- A small window that spreads the light of blue lamps on a drone's nose, so that the pilot can see which way it points.
- It fills an opening in a 1.3 mm plastic wall. Seen from the front, with x from the centreline and z from the ground, the opening tapers from radius 1.2 mm at (12.9, 51.1) to radius 0.65 mm at (24.7, 51.9).
- The wall is swept back 39° from square across the nose, and leans back 1.1° from upright. The opening's sides run straight fore and aft.
- The strip goes in from inside, and a push from outside or inside must not move it through the wall or leave it proud.
- The lamps shine from behind.
- Dry use, knocks on landing, 200,000 a year.

Light has to pass and the nose takes knocks, so I choose clear polycarbonate, which is tougher than acrylic. A two-plate mould forms it. Smooth clear plastic passes light but does not spread it, so the lamps would show as bright dots. The mould face that forms the strip's back is therefore spark-eroded to about Ra 3 µm, which leaves the back matt, and it scatters the light. Close against a lamp even a matt face shows a dot, so I ask the designer of the lamps' board to stand them at least 2 mm behind the strip. From there a 120° beam lights a patch about 7 mm wide.

The front portion follows the opening with 0.05 mm less all round. It drops in without force and shows only a thin line. Its face sits 0.05 mm below the wall's outer face, so it does not stand proud.

Behind the wall, a flange 1.07 mm thick reaches 0.3 mm past the opening. It stops the strip from coming out forwards and gives a ledge for glue, with 0.03 mm left for the film. The glue holds it against a push from outside. The flange stops short at the narrow outer end.

The gate is on the flange, where its mark is hidden. All sides run fore and aft like the opening's, so the strip slides straight in.

The model, in CadQuery:

```python
"""Left light strip."""

import math
import cadquery as cq

WALL = 1.3
HULL_FOOT = 44
NOSE_CORNER = (10.4, -75.3)
NOSE_CHEEK = (26.7, -62.1)
PROW_EDGE = [(53.2, 0.2), (54.6, 0.6), (55.7, 1.4), (56.7, 2.6), (60.5, 8)]  # z, set back
LIGHT_IN, LIGHT_OUT, LIGHT_R = (12.9, 51.1), (24.7, 51.9), (1.2, 0.65)  # x, z of the strip's ends


def light_face():
    """The plane of the nose's left cheek, looking inward."""
    way = cq.Vector(*NOSE_CHEEK) - cq.Vector(*NOSE_CORNER)
    lean = math.degrees(math.atan(PROW_EDGE[0][1] / (PROW_EDGE[0][0] - HULL_FOOT + 1)))
    cheek = cq.Plane((*NOSE_CORNER, HULL_FOOT - 1), (way.x, way.y, 0), (-way.y, way.x, 0))
    return cheek.rotated((-lean, 0, 0))


def light_slab(near, far):
    return cq.Workplane(light_face()).workplane(offset=near).center(15, 0).rect(50, 40).extrude(far - near)


def light_window(grow=0, trim=0):
    """The strip's tapering outline, drawn along y."""
    (x0, z0), r0 = LIGHT_IN, LIGHT_R[0] + grow
    (x1, z1), r1 = (LIGHT_OUT[0] - trim, LIGHT_OUT[1]), LIGHT_R[1] + grow
    length = math.hypot(x1 - x0, z1 - z0)
    ux, uz = -(z1 - z0) / length, (x1 - x0) / length
    points = [
        (x0 - ux * r0, z0 - uz * r0),
        (x1 - ux * r1, z1 - uz * r1),
        (x1 + ux * r1, z1 + uz * r1),
        (x0 + ux * r0, z0 + uz * r0),
    ]
    outline = (
        cq.Sketch()
        .polygon([*points, points[0]])
        .push([(x0, z0)])
        .circle(r0)
        .reset()
        .push([(x1, z1)])
        .circle(r1)
        .reset()
        .clean()
    )
    return cq.Workplane("XZ", origin=(0, -55, 0)).placeSketch(outline).extrude(25)


front = light_window(-0.05).intersect(light_slab(0.05, WALL + 0.5), clean=True)
back = light_window(0.3, 1.4).intersect(light_slab(WALL + 0.03, WALL + 1.1), clean=True)

result = front.union(back)  # the mould leaves its back matt, about Ra 3, to spread the light
```
